An unpressurised rubber tyre on a small indoor robot needs support from inside, so that it keeps its shape under 5 N in driving and springs back after 100 N. The space is a ring: 60.2 mm in diameter inside the tread, 50.5 mm over the rim's barrel, and 17 mm wide between two ribs on the rim. The support goes into the tyre first, and the rim is then pushed through it. Quantity: 8,000 a year.

The space is a plain ring, so the part can be one too: foam tube, extruded to size and sawn to length, with no mould.

The outside is 60.2 mm, matching the tread's inside, so it supports the tread without swelling the tyre. The bore is 49.2 mm, 1.3 mm smaller than the barrel. Its 5.5 mm wall is therefore squeezed into 4.85 mm of radial room, about 12%, which keeps it tight on the rim and in contact with the tread.

At 16 mm wide it leaves 0.5 mm to each rib, so a slightly crooked saw cut does not get trapped under the tyre's beads.

The part in CadQuery (millimetres):

```python
"""Foam insert."""

import cadquery as cq

TYRE_D = 65
SEAT_D = 50.5
TYRE_WALL = 2.4
FOAM_W, FOAM_STRETCH = 16, 1.3
FOAM_D, FOAM_BORE = TYRE_D - 2 * TYRE_WALL, SEAT_D - FOAM_STRETCH

foam = (
    cq.Workplane("XY")
    .circle(FOAM_D / 2)
    .circle(FOAM_BORE / 2)
    .extrude(FOAM_W / 2, both=True)
)

result = foam
```
